A drone's propeller has to come off with one screw, while its shaft stays in place. Design the piece between them. Heights are from the top face of the upper shaft bush, z = 0, which has a 4.5 mm flange.

The steel shaft ends in a knurled spigot, 1.6 mm in diameter, from z = 0.15 to z = 4.3. With the main gear on its foot and your part on top, it has 0.3 mm of end float; the heights of spigot and propeller are given at the middle of it. Your part is pressed on it for good and rests on the bush when the rotor stands still. The propeller hub has a hexagonal socket, 4.1 mm across flats at its mouth at z = 2, narrowing by 0.7 degrees a side up to its floor at z = 10.5. A 1.4 x 6 screw comes down through that floor, which is 1.1 mm thick.

Peak torque is 8.5 mN m and lift is about 0.6 N. Owners will change propellers many times. Make 400,000 a year.

Torque and lift take separate paths. A tapered hexagon, 4 mm across flats at the hub's mouth, turns the propeller with 0.1 mm of play, so the screw carries only the 0.6 N of lift.

Below the hexagon, a collar 5.4 mm across covers the 4.5 mm bush flange and rests on it at standstill. It stops short of the hub, so the propeller seats on the end of the hexagon. Acetal slides well on bronze and takes a thread-forming screw.

Two blind bores meet almost end to end. The lower one is 0.02 mm tight on the spigot, under the knurl. The upper one is the screw's pilot. The 0.8 mm floor between them stops the shaft at its set depth, and keeps the screw from pushing the adaptor off the spigot. In the mould a pin from each half cores one bore, and the gate sits on the collar, away from the fit.

CAD program (FreeCAD, mm):

```python
"""Propeller adaptor. The top face of the upper bush, z = 0 in the brief, lies at Z = 43 here."""

import math
import FreeCAD as App
import Part
from FreeCAD import Vector

DRAFT, FINE_DRAFT = 1, 0.7
LEAD_IN = 0.3
KNURL_PRESS = 0.02  # under a knurl, whose ridges bite deeper
POD_SCREW = dict(pilot=1.1)
HUB_Z = 45
SHAFT_L = 29
SHAFT_Z = 18.3
SPIGOT_D = 1.6
BUSH_FLANGE_T = 0.5
END_FLOAT = 0.3  # what is left when both ends of the shaft bottom in their blind bores; the shaft's length holds to 0.1
BORE_FLOOR = 0.8  # of those bores, in main gear and adaptor
ADAPTOR_AF = 4
ADAPTOR_TOP = 53.5
COLLAR_D = 5.4
COLLAR_H = 1.2
TOWER_TOP = 42.5


def lean(height, angle=DRAFT):
    return abs(height) * math.tan(math.radians(angle))


def peg(d, z0, z1, draft=DRAFT):
    """A round boss or pin, d across at z0, that narrows toward z1."""
    way = Vector(0, 0, math.copysign(1, z1 - z0))
    return Part.makeCone(d / 2, d / 2 - lean(z1 - z0, draft), abs(z1 - z0), Vector(0, 0, z0), way)


def bore(d, z0, z1, draft=0, mouth=LEAD_IN):
    """The room of a hole that is entered at z0, with its lead-in."""
    way = Vector(0, 0, math.copysign(1, z1 - z0))
    start = Vector(0, 0, z0 + way.z * mouth)
    depth = abs(z1 - z0) - mouth
    lead_in = Part.makeCone(d / 2 + mouth, d / 2, mouth, Vector(0, 0, z0), way)
    if draft:
        shank = Part.makeCone(d / 2, d / 2 - lean(z1 - z0, draft), depth, start, way)
    else:
        shank = Part.makeCylinder(d / 2, depth, start, way)
    return lead_in.fuse(shank)


def pilot(screw, z0, z1):
    """The cored hole for a thread-forming screw, at its size half way down."""
    return bore(screw["pilot"] + lean(z1 - z0, FINE_DRAFT), z0, z1, FINE_DRAFT)


def hexagon(apothem, z):
    r = apothem / math.cos(math.radians(30))
    angles = [math.radians(60 * i) for i in range(6)]
    points = [Vector(r * math.cos(a), r * math.sin(a), z) for a in angles]
    return Part.makePolygon(points + points[:1])


def hex_drive(play, z0, z1):
    """The tapered hexagon between adaptor and propeller, ADAPTOR_AF across at the hub's mouth. It carries the torque; the screw takes only the lift."""
    apothem = (ADAPTOR_AF + play) / 2 + lean(HUB_Z - z0, FINE_DRAFT)
    return Part.makeLoft([hexagon(apothem, z0), hexagon(apothem - lean(z1 - z0, FINE_DRAFT), z1)], True, True)


ADAPTOR_Z = TOWER_TOP + BUSH_FLANGE_T + END_FLOAT / 2
SHAFT_TOP = SHAFT_Z + SHAFT_L

adaptor = peg(COLLAR_D, ADAPTOR_Z, ADAPTOR_Z + COLLAR_H)
adaptor = adaptor.fuse(hex_drive(0, ADAPTOR_Z + COLLAR_H, ADAPTOR_TOP)).removeSplitter()
top_edges = [e for e in adaptor.Edges if abs(e.CenterOfMass.z - ADAPTOR_TOP) < 1e-4]
adaptor = adaptor.makeChamfer(LEAD_IN, top_edges)
adaptor = adaptor.cut(bore(SPIGOT_D - KNURL_PRESS, ADAPTOR_Z, SHAFT_TOP))
adaptor = adaptor.cut(pilot(POD_SCREW, ADAPTOR_TOP, SHAFT_TOP + BORE_FLOOR))

result = adaptor
Part.show(result)
```
